- Turntable of a telescope mount. It turns 10° either way on a fixed 100 mm disc, greased, and is then clamped. Datum: disc centre, plate underside z = 0.
- Centre: a journal 19.95 mm across and 6.5 high, with a 26 mm flange above. A disc spring, 40 x 20.4 mm and 2.0 high when fitted, presses the plate down from under that flange.
- Rising from the disc: a 12 mm post at (39, 0), which must not limit the turn, and two M5 studs at (0, ±40), which must.
- On top stand two cheeks, |y| = 15 to 25, with M5 threads from below at x = -14, 14 and 28, y = ±20.
- Thumb screws lie along y at x = 39, z = 11.5. Their 9 mm necks come in to |y| = 29.
- Holds a glued bubble level, 8 mm across, 5.5 high.
- Outdoors, light, 400 a year, standard cutters.

The plate has to slide, stop at 10° and carry both cheeks, so most of its shape follows from what passes through it. It is milled from 6061 plate and anodised, 100 mm across like the disc below.

At 7 mm thick it leaves 1.5 mm under the level's recess. The spring's seat is 40.6 mm wide and leaves a 4.5 mm floor, which puts the spring at 2.0 mm under the flange.

The stud slots are 5.6 mm wide, and their ends meet the studs at exactly 10°. The post's slot is 13 mm wide and runs more than a degree further, so the post never takes the stop.

The cheek screws are countersunk from below, with room for their heads to lie 0.2 mm inside the sliding face. Two corners are cut away beyond x = 28 and |y| = 27. The thumb screws' necks run level with the plate's top there, and fingers need the room.

The part in CadQuery (millimetres):

```python
"""Azimuth plate."""

import math
import cadquery as cq

AZIMUTH = 10
CLEAR = {2: 2.4, 3: 3.4, 4: 4.5, 5: 5.5, 6: 6.6}
COUNTERSINK = 2.24  # times the thread, ISO 10642
PLAY, EDGE = 0.05, 0.5
BASE_D = 100
PLATE_T = 7
CENTRE_D = 20
CENTRE_H = 6.5
DISC_D = 40
DISC_FITTED = 2
DISC_SEAT_D, DISC_SEAT_Z = DISC_D + 0.6, CENTRE_H - DISC_FITTED
POST_X = 39
POST_D = 12
LOCK_R = 40
LOCK_M = 5
LOCK_SLOT = 5.6
LOCK_SWEEP = AZIMUTH - math.degrees((LOCK_SLOT - LOCK_M) / 2 / LOCK_R)
NOTCH_X, NOTCH_Y, NOTCH_R = 28, 27, 3.5
LEVEL_AT, LEVEL_D, LEVEL_H = (19, -37), 8, 5.5
CHEEK_Y = 15
CHEEK_T = 10
CHEEK_SCREWS_X = (-14, 14, 28)


def polar(r, angle):
    return r * math.cos(math.radians(angle)), r * math.sin(math.radians(angle))


CHEEK_HOLES = [(x, side * (CHEEK_Y + CHEEK_T / 2)) for side in (-1, 1) for x in CHEEK_SCREWS_X]


def arc_slot(r, middle, sweep, width):
    inner, outer = [
        [polar(radius, middle + k * sweep) for k in (-1, 0, 1)]
        for radius in (r - width / 2, r + width / 2)
    ]
    return (
        cq.Workplane("XY")
        .moveTo(*inner[0])
        .threePointArc(inner[1], inner[2])
        .tangentArcPoint(outer[2], relative=False)
        .threePointArc(outer[1], outer[0])
        .tangentArcPoint(inner[0], relative=False)
        .close()
        .extrude(PLATE_T)
    )


# room for the thumb screws' heads
notches = (
    cq.Workplane("XY")
    .pushPoints([(NOTCH_X + BASE_D / 4, side * (NOTCH_Y + BASE_D / 4)) for side in (-1, 1)])
    .rect(BASE_D / 2, BASE_D / 2)
    .extrude(PLATE_T)
)

plate = (
    cq.Workplane("XY")
    .circle(BASE_D / 2)
    .extrude(PLATE_T)
    .cut(notches)
    .edges("|Z")
    .filter(lambda e: abs(e.Center().y) > 1)
    .fillet(NOTCH_R)
    .faces(">Z")
    .edges()
    .chamfer(EDGE)
)

plate = (
    plate.faces(">Z")
    .workplane(origin=(0, 0, PLATE_T))
    .cboreHole(CENTRE_D, DISC_SEAT_D, PLATE_T - DISC_SEAT_Z)
)

plate = plate.cut(arc_slot(POST_X, 0, AZIMUTH + 1, POST_D + 1))
for angle in (90, 270):
    plate = plate.cut(arc_slot(LOCK_R, angle, LOCK_SWEEP, LOCK_SLOT))

plate = (
    plate.faces(">Z")
    .workplane(origin=(0, 0, PLATE_T))
    .pushPoints([LEVEL_AT])
    .hole(LEVEL_D + 2 * PLAY, LEVEL_H)
)

plate = (
    plate.faces("<Z")
    .workplane(origin=(0, 0, 0))
    .pushPoints(CHEEK_HOLES)
    .cskHole(CLEAR[5], COUNTERSINK * 5 + 0.4, 90)
)

result = plate
```
